- Seals a flanged cable entry against a milled pad on a robot's castings. Each robot has four: 800 a year.
- Datum: centre of the port.
- Entry flange: round-ended, 90 × 62, with a 49 spigot that passes through the seal.
- Casting: 52 hole; pad 92 × 64.
- Two M5 screws at ±36 on the long axis. Round each lies a steel washer, 10 across and 1.0 thick, which sets the gap between flange and pad.
- Dust and splashing water, IP54; 0 to 45 °C. The entry comes off now and then for cable work.

With the gap fixed at 1.0 mm by the washers, the free choice is how much to squeeze. I take closed-cell foam 1.5 mm thick, so tightening the screws presses it by a third and no further, however hard the fitter pulls. Open-cell foam would soak up water.

The outline follows the flange, 90 × 62 mm. The middle hole is 50 mm: it clears the 49 mm spigot and still covers the edge of the 52 mm port. Two 10 mm holes let the washers sit directly between flange and pad. Between washer and middle hole 36 − 5 − 25 = 6 mm of foam remain, and 4 mm at the ends.

The shape is flat, so it is laser cut from sheet without a tool.

The model, in FreeCAD:

```python
"""Port gasket."""

import FreeCAD as App
import Part
from FreeCAD import Vector

GASKET = 1.5
WASHER = {4: (4.3, 9, 0.8), 5: (5.3, 10, 1), 10: (10.5, 20, 2)}  # ISO 7089
PORT_HOLE = 52
PORT_FLANGE = (90, 62, 6)
PORT_SPOTS = [(-36, 0), (36, 0)]


def stadium(size):
    length, width = size
    r = width / 2
    x = length / 2 - r
    return Part.Face(Part.Wire([
        Part.LineSegment(Vector(-x, -r, 0), Vector(x, -r, 0)).toShape(),
        Part.Arc(Vector(x, -r, 0), Vector(x + r, 0, 0), Vector(x, r, 0)).toShape(),
        Part.LineSegment(Vector(x, r, 0), Vector(-x, r, 0)).toShape(),
        Part.Arc(Vector(-x, r, 0), Vector(-x - r, 0, 0), Vector(-x, -r, 0)).toShape(),
    ]))


def gasket(outside, inside, spots, hole=WASHER[5][1], thick=GASKET):
    seal = outside.extrude(Vector(0, 0, thick))
    cuts = [Part.makeCylinder(inside, thick)]
    cuts += [Part.makeCylinder(hole / 2, thick, Vector(x, y, 0)) for x, y in spots]
    return seal.cut(cuts)


result = gasket(stadium(PORT_FLANGE[:2]), PORT_HOLE / 2 - 1, PORT_SPOTS)
Part.show(result)
```
